Housing of a robot's elbow gearbox, which also carries the forearm. Origin: elbow axis, mid-plane; x forward, y up, z sideways.

- It holds 25 steel pins, 5 × 24, on radius 40, from z = −18.8.
- Lids close it at z = ±18.8, with six M4 through bolts on radius 50 from 30°. Their spigots are 74.9 mm across, 2 mm deep.
- The upper arm clears radius 57.5. The elbow turns from −45.5° to 154.5°.
- A motor 42.3 mm square and 49.5 long points forward, its face at x = 98, y = 19. Three plugs stand on its top at x = 54, within z = ±12.5.
- The forearm unit mounts at x = 98: M3 at y = 19 ± 25.7, z = ±10.5; 3 mm dowels at y = 19 ± 28.
- A cable loop needs its own room on the +z side, away from grease. It lies round the gearbox's carrier, 54.6 mm across, which stands still with the upper arm and reaches from z = 2.5 out through the +z lid.
- A clip holds the cable on the +z face, its screw at x = 79, y = 53.5.
- Home magnet 4 × 2 on the rim at 295.5°; 6 × 8 sensor at x = 98, y = 60, z = 13.
- Cover screws: below at x = 83 and 93, above at x = 90.5, all z = ±8.
- Load: 35 N m about the axis. With the load at the grip, 379 mm out, that is 35 × 281 / 379 = 26 N m at the forearm's face.
- 50 yearly.

The motor is wider than the housing, 42.3 mm against 37.6, so its bay is open on both sides. The nose becomes two arms, each about 25 mm deep at the face, above and below the motor. The forearm's 26 N m reaches them as 26 / 0.0514 = 506 N on a pair of M3 screws, which go into 10 mm insert holes.

The opening over the plugs leaves only a web of the nose's arm above the motor, 24 mm high. If it ended flush with the housing at z = −18.8, it would be 5.5 mm thick, 16 mm off the mid-plane. Alone, this would bend at 506 N × 16 mm / 121 mm³ = 67 MPa, and PETG bears about 50. The web therefore stands out to z = −24, from x = 35 to 80 and outside radius 57, which clears the lid. It is 10.7 mm thick and bends at 506 N × 18.7 mm / 458 mm³ = 21 MPa. At its rear end it is only 19.5 mm high, and bends at 506 N × 18.7 mm / 372 mm³ = 25 MPa. The cover stays 1.3 mm clear of it.

I print it in PETG on its side. Bending then runs along the layers, and the pin sockets open upward. The partition's 9.6 mm ledge and the web over the plugs need support, which comes out through the +z side.

The pins stand on radius 40 in a bore of radius 39. Each socket therefore wraps past the pin's middle and holds it without glue. Hollows between the sockets leave room for the disc's lobes.

A 1.6 mm partition ends the gear space at z = 5.2. Its opening of 55.8 mm leaves a gap of 0.6 mm round the carrier. Beyond it lies a room of 75 mm diameter and 12 mm depth for the cable loop, 10 mm once the lid's spigot is in. A slot leads the cable forward to the motor.

The round part has a radius of 56 mm, 1.5 mm clear of the arm. The tab on top of it stands out to radius 67.5 and stops the elbow against the arm, about 7° past 154.5°.

CAD program (CadQuery, mm):

```python
"""Elbow body."""

from math import atan2, cos, degrees, hypot, radians, sin
import cadquery as cq

FOREARM_OFFSET = 19
RANGES = {"base": (-170, 170), "shoulder": (-80, 80), "elbow": (-45.5, 154.5), "forearm roll": (-150, 150), "wrist pitch": (-90, 90), "tool roll": (-170, 170)}
HOME_END, HOME_MARGIN = {"base": -1, "shoulder": 1, "elbow": -1, "forearm roll": -1, "wrist pitch": 1, "tool roll": 1}, 2
HOME = {axis: RANGES[axis][end > 0] - end * HOME_MARGIN for axis, end in HOME_END.items()}
SLIP = 0.1
RUN = 0.3
LEAD_IN = 0.5
CLEARANCE = {3: 3.4, 4: 4.5, 5: 5.5, 6: 6.6}
CLIP = (4, 8, 7.5)  # cable, width, from the cable to the screw
TAPPING_PILOT = 2.3
HOME_MAGNET = (4, 2)
SENSOR, SENSOR_WAY = (6, 8), 5.1  # potted Hall switch, and the hole that passes its plug
BEARINGS = {  # bore, outside, width, outside of the inner ring
    "625": (5, 16, 5, 8.5), "698": (8, 19, 6, 11.5), "6802": (15, 24, 5, 17.9), "6902": (15, 28, 7, 19.2), "6804": (20, 32, 7, 23.8),
    "6806": (30, 42, 7, 33.8), "6810": (50, 65, 7, 54.6), "6812": (60, 78, 10, 65.4), "6713": (65, 80, 7, 70),
}
NEMA17 = {"face": 42.3, "length": 38, "driver": 11.5}
PINS = 25
PIN = (5, 24)
PARTITION = 1.6
ELBOW_GEAR = {
    "pin_r": 40,
    "scallop": 4,
    "bearing": "6810",
    "barrel": 18.8,  # half length of the pin cage
}
ELBOW_SENSOR_ANGLE = 252
ELBOW_R = 56
ELBOW_BOLT_R = 50
ROLL_MOTOR_X = 98
NOSE = [(30, -22), (50, -24), (60, -28), (ROLL_MOTOR_X, -28), (ROLL_MOTOR_X, 66), (96, 66), (96, 75.5), (85, 75.5), (85, 66), (46, 64), (35, 54), (33, 44), (29, 44), (29, 61), (22, 61), (22, 44)]
ELBOW_COVER_SCREWS, ELBOW_TOP_SCREW, ELBOW_SCREW_Z = (83, 93), 90.5, 8
ROLL_SCREWS, ROLL_DOWELS, ROLL_DOWEL = [(x, y) for x in (-10.5, 10.5) for y in (-25.7, 25.7)], [(0, -28), (0, 28)], (3, 20, -5)
ROLL_SENSOR = (-13, 41)
ROLL_CLIP = (79, 46, 180)
CENTRE = [(0, 0)]


def polar(r, angle):
    return r * cos(radians(angle)), r * sin(radians(angle))


def circle_of(r, count, start=0):
    return [polar(r, start + 360 * k / count) for k in range(count)]


def radial(angle, at=(0, 0, 0)):
    """A plane whose normal points outward at that angle, and whose y is Z."""
    return cq.Plane(origin=at, xDir=(*polar(1, angle + 90), 0), normal=(*polar(1, angle), 0))


def slot(d, a, b, z0, z1):
    dx, dy = b[0] - a[0], b[1] - a[1]
    return (
        cq.Workplane("XY", origin=(0, 0, z0))
        .center((a[0] + b[0]) / 2, (a[1] + b[1]) / 2)
        .slot2D(hypot(dx, dy) + d, d, degrees(atan2(dy, dx)))
        .extrude(z1 - z0)
    )


def slab(points, z0, z1):
    return cq.Workplane("XY", origin=(0, 0, z0)).polyline(points).close().extrude(z1 - z0)


def block(x, y, z):
    return cq.Workplane("XY").box(x[1] - x[0], y[1] - y[0], z[1] - z[0], centered=False).translate((x[0], y[0], z[0]))


def bore(d, z0, z1, at=CENTRE, on="XY"):
    return cq.Workplane(on).workplane(offset=z0).pushPoints(at).circle(d / 2).extrude(z1 - z0)


def seat(d, mouth, floor, at=CENTRE, on="XY", lead=LEAD_IN):
    """A bore with a lead-in at its mouth."""
    way = lead if floor > mouth else -lead
    tool = (
        cq.Workplane("XZ")
        .polyline([(0, mouth), (d / 2 + lead, mouth), (d / 2, mouth + way), (d / 2, floor), (0, floor)])
        .close()
        .revolve(360, (0, 0, 0), (0, 1, 0))
        .val()
    )
    return cq.Workplane(on).pushPoints(at).eachpoint(lambda place: tool.moved(place), True)


def insert_holes(d, mouth, floor, at, on="XY"):
    return seat(d + 1, mouth, floor, at, on, lead=0.3)


def glued_seat(size, mouth, way, at, on="XY"):
    """The pocket of a magnet or a sensor."""
    return seat(size[0] + SLIP, mouth, mouth + way * size[1], at, on, lead=0.3)


def clip_screw(clip):
    x, y, angle = clip
    dx, dy = polar(CLIP[2], angle - 90)
    return x + dx, y + dy


def cut_pin_cage(body, gear):
    """The bore of a barrel: sockets that hold each pin by more than half, with scallops for the lobes between them; a partition; and the harness's room."""
    pin_r, scallop, half = gear["pin_r"], gear["scallop"], gear["barrel"]
    floor = PIN[1] - half
    return (
        body
        .cut(seat(2 * pin_r - PIN[0], half, floor + PARTITION))
        .cut(seat(BEARINGS[gear["bearing"]][3] + 4 * RUN, floor, floor + PARTITION))
        .cut(bore(2 * pin_r - 2, -half, floor))
        .cut(bore(2 * scallop, -half, floor, circle_of(pin_r + RUN - scallop, PINS, 180 / PINS)))
        .cut(seat(PIN[0] + SLIP / 2, -half, floor, circle_of(pin_r, PINS)))
    )


ELBOW_BOLTS = circle_of(ELBOW_BOLT_R, 6, 30)
ROLL_FACE = cq.Plane(origin=(ROLL_MOTOR_X, FOREARM_OFFSET, 0), xDir=(0, 0, -1), normal=(1, 0, 0))
ROLL_BAY = (ROLL_MOTOR_X - NEMA17["length"] - NEMA17["driver"] - 1, FOREARM_OFFSET - NEMA17["face"] / 2 - RUN, FOREARM_OFFSET + NEMA17["face"] / 2 + RUN)
ELBOW_MAGNET_ANGLE = ELBOW_SENSOR_ANGLE - HOME["elbow"]
ELBOW_COVER_SPOTS = [(x, z) for x in ELBOW_COVER_SCREWS for z in (-ELBOW_SCREW_Z, ELBOW_SCREW_Z)]
ELBOW_TOP_SPOTS = [(ELBOW_TOP_SCREW, z) for z in (-ELBOW_SCREW_Z, ELBOW_SCREW_Z)]


def make_elbow_body():
    half = ELBOW_GEAR["barrel"]
    rear, low, high = ROLL_BAY

    # nose for the roll motor, pin cage and the harness's ways
    body = slab(NOSE, -half, half)
    for side in (-1, 1):
        for corner in ([(-33, 5), (-23, 21), (-33, 21)], [(84, 6), (70, 20), (84, 20)]):
            body = body.cut(cq.Workplane("YZ").polyline([(y, side * z) for y, z in corner]).close().extrude(ROLL_MOTOR_X + 2))
    body = (
        body
        .union(bore(2 * ELBOW_R, -half, half))
        .cut(block((rear, ROLL_MOTOR_X), (low, high), (-half, half)))
        .cut(slab([(56, -21), (77, -21), (77, -9), (60, -9)], -half, half))
    )
    body = cut_pin_cage(body, ELBOW_GEAR)
    body = (
        body
        .cut(bore(CLEARANCE[4], -half, half, ELBOW_BOLTS))
        .cut(slot(12, (8, 33), (42, 47), 7, half))
        .cut(block((rear - 6, rear + 22), (high, 70), (-13.3, half)))
        # thickens the web beside the plugs, clear of the lid
        .union(slab([(rear - 6, high), (80, high), (80, 64), (46, 64), (35, 54), (35, 46)], -24, -half))
        .cut(bore(TAPPING_PILOT, half - 9, half, [clip_screw(ROLL_CLIP)]))
        .cut(seat(ROLL_DOWEL[0] + SLIP, 0, ROLL_DOWEL[2], ROLL_DOWELS, ROLL_FACE, lead=0.3))
        .cut(insert_holes(3, 0, -10, ROLL_SCREWS, ROLL_FACE))
        .cut(glued_seat(SENSOR, 0, -1, [ROLL_SENSOR], ROLL_FACE))
        .cut(bore(SENSOR_WAY, -30, 0, [ROLL_SENSOR], ROLL_FACE))
        .cut(bore(TAPPING_PILOT, 19, 28, ELBOW_COVER_SPOTS, "XZ"))
        .cut(bore(TAPPING_PILOT, -76, -67, ELBOW_TOP_SPOTS, "XZ"))
        .cut(glued_seat(HOME_MAGNET, ELBOW_R, -1, CENTRE, radial(ELBOW_MAGNET_ANGLE)))
    )
    return body


result = make_elbow_body()
```
